Clamped between a carriage's steel end face and its plastic end piece by 1,100 N, this part guides the inside of the ball turns and shares grease at up to 5 bar among four rows. Taking the rail's centre plane and seat as datum, 8 mm balls turn on a 7.5 mm radius about lines 26 mm either side of the centre, at heights of 17.5 and 28 mm, in outer grooves of 8.5 mm bore. Grease arrives in a gallery in the end piece, 4 mm wide and 61 mm long, which crosses the centre at 51 mm height with a branch down to 44 mm, is open toward this part and must be closed by it; the need is 40,000 a year.

It has to seal on two faces without loose gaskets, so the whole part is moulded in TPU of 90 Shore A, soft enough to seal and firm enough to guide balls.

- **Inner turns:** half-rounds with 8.6 mm grooves, parted at the plate's flat side and free of undercuts.
- **Tongue:** 2.5 mm high and 0.15 mm oversize a side, it plugs the gallery and holds the plate in the end piece.
- **Duct:** 2.4 mm wide and 1.5 mm deep in the flat side; the steel face closes it. A ridge 0.2 mm high seals round it. At 5 bar the duct pushes back with about 210 N, well under the clamping force.
- **Holes:** a 2.2 mm inlet, and a 1.5 mm outlet in each leg. The duct's two arms are alike, and at 52 mm long each holds the flow back about four times as much as its outlet, so both legs get grease. A flat between the two turns lets it reach both rows.

CAD program (CadQuery, mm):

```python
"""Distributor plate.

X runs across from the rail's centre plane and Y up from its seat, so sizes named _Y lie along X
and those named _Z along Y. Z runs from the steel end face into the end piece.
"""

import math
import cadquery as cq

DRAFT = 0.6
BALL_D = 8  # graded a few microns over for preload; drawn at size
ROW_Y = 18.5
ROW_Z = (17.5, 28)
MID_Z = sum(ROW_Z) / 2
RETURN_D = 8.5
TURN_R = 7.5
TURN_Y = ROW_Y + TURN_R
RETURN_Y = TURN_Y + TURN_R
HEIGHT = 60
CHANNEL_Z = 35.2
END_Y = 40.5
PORT_Z = 44
PORT_DEPTH = 8.5
PORT_FLOOR = 1.5
SIDE_PORT_Z = 51
GALLERY_Y = END_Y - PORT_DEPTH - PORT_FLOOR
GALLERY_W = 4
PLATE_T, PLATE_PLAY = 3, 0.1
PLATE_BAR_Y, PLATE_BAR_Z = 37, (44.3, 56.3)
PLATE_LEG_Y = (20.5, 29)
SPOOL_Y, SPOOL_Z, SPOOL_FLAT = 19.2, (12, 33.6), 5.5
SPOOL_PRESS = 0.04  # the end piece presses the inner turns onto the steel
DUCT_W, DUCT_DEPTH, DUCT_R = 2.4, 1.5, 6
RIDGE_W, RIDGE_H, RIDGE_LAND = 0.5, 0.2, 0.5  # seals the duct on the steel
TONGUE_H, TONGUE_PRESS = 2.5, 0.15  # plugs the gallery; oversize a side
INLET_D, OUTLET_D = 2.2, 1.5


def both_sides(points):
    """A half outline, followed by its mirror image."""
    return [*points, *[(-y, z) for y, z in reversed(points)]]


def distributor_outline():
    (inner, leg), (low, high) = PLATE_LEG_Y, PLATE_BAR_Z
    foot, c = SPOOL_Z[1] - 0.5, 0.8
    half = [
        (inner, CHANNEL_Z),
        (inner, foot),
        (leg, foot),
        (leg, low - c),
        (leg + c, low),
        (PLATE_BAR_Y - c, low),
        (PLATE_BAR_Y, low + c),
        (PLATE_BAR_Y, high - c),
        (PLATE_BAR_Y - c, high),
    ]
    return cq.Workplane("XY").polyline(both_sides(half)).close()


def gallery_outline():
    """Across between the side ports, and down to the front port."""
    r, fillet = GALLERY_W / 2, 1
    end = GALLERY_Y - r
    low, high = SIDE_PORT_Z - r, SIDE_PORT_Z + r
    return (
        cq.Workplane("XY")
        .moveTo(end, high)
        .lineTo(-end, high)
        .tangentArcPoint((-end, low), relative=False)
        .lineTo(-r - fillet, low)
        .tangentArcPoint((-r, low - fillet), relative=False)
        .lineTo(-r, PORT_Z)
        .tangentArcPoint((r, PORT_Z), relative=False)
        .lineTo(r, low - fillet)
        .tangentArcPoint((r + fillet, low), relative=False)
        .lineTo(end, low)
        .tangentArcPoint((end, high), relative=False)
        .close()
    )


def duct_outline(width, height=0):
    """From the middle of the gallery down both legs."""
    r = width / 2
    inner, outer = TURN_Y - r, TURN_Y + r
    low, high = SIDE_PORT_Z - r, SIDE_PORT_Z + r
    bend_y, bend_z = TURN_Y - DUCT_R, SIDE_PORT_Z - DUCT_R
    return (
        cq.Workplane("XY", origin=(0, 0, height))
        .moveTo(outer, MID_Z)
        .lineTo(outer, bend_z)
        .tangentArcPoint((bend_y, high), relative=False)
        .lineTo(-bend_y, high)
        .tangentArcPoint((-outer, bend_z), relative=False)
        .lineTo(-outer, MID_Z)
        .tangentArcPoint((-inner, MID_Z), relative=False)
        .lineTo(-inner, bend_z)
        .tangentArcPoint((-bend_y, low), relative=False)
        .lineTo(bend_y, low)
        .tangentArcPoint((inner, bend_z), relative=False)
        .lineTo(inner, MID_Z)
        .tangentArcPoint((outer, MID_Z), relative=False)
        .close()
    )


def ridge_loft(width, lean):
    """One flank of the ridge, filled across the duct."""
    wires = [duct_outline(DUCT_W + 2 * (width + lean * height), -height).val() for height in (0, RIDGE_H)]
    return cq.Workplane(obj=cq.Solid.makeLoft(wires, True))


def spool_section(radius, low, high):
    """Half section of the round that the balls turn about; its ends are coned for draft."""
    cone = radius * math.tan(math.radians(2))
    return cq.Sketch().polygon(
        [
            (TURN_Y, low),
            (TURN_Y + radius, low + cone),
            (TURN_Y + radius, high - cone),
            (TURN_Y, high),
            (TURN_Y, low),
        ]
    )


# inner turns; their flanges bed in the end piece
section = (
    spool_section(TURN_R + SPOOL_PRESS, *SPOOL_Z)
    .push([(RETURN_Y, z) for z in ROW_Z])
    .circle((RETURN_D + PLATE_PLAY) / 2, mode="s")
)
spools = (
    cq.Workplane("XY")
    .placeSketch(section)
    .revolve(180, (TURN_Y, 0, 0), (TURN_Y, -1, 0))
    .cut(cq.Workplane("XY").box(SPOOL_Y, HEIGHT, HEIGHT, centered=(False, False, True)))
    # a flat between the turns lets grease reach both rows
    .cut(
        cq.Workplane("XY")
        .box(2 * TURN_R, BALL_D, TURN_R, centered=(True, True, False))
        .translate((TURN_Y, MID_Z, SPOOL_FLAT))
    )
    .mirror("YZ", union=True)
)

plate = distributor_outline().extrude(PLATE_T, taper=DRAFT).union(spools)

# the tongue seals the gallery and keeps the plate in the end piece
tongue = (
    gallery_outline()
    .offset2D(TONGUE_PRESS)
    .extrude(TONGUE_H)
    .faces(">Z")
    .edges()
    .chamfer(0.4)
    .translate((0, 0, PLATE_T))
)
plate = plate.union(tongue)

# grease duct, closed by the body's end face
plate = plate.cut(duct_outline(DUCT_W).extrude(DUCT_DEPTH, taper=2))

# the ridge round it
ridge = ridge_loft(RIDGE_LAND + RIDGE_W, -1).cut(ridge_loft(RIDGE_LAND, 1))
plate = plate.union(ridge)

inlet = cq.Workplane("XY").center(0, SIDE_PORT_Z).circle(INLET_D / 2).extrude(HEIGHT)
outlets = cq.Workplane("XY").pushPoints(both_sides([(TURN_Y, MID_Z)])).circle(OUTLET_D / 2).extrude(HEIGHT)
plate = plate.cut(inlet).cut(outlets)

result = plate
```
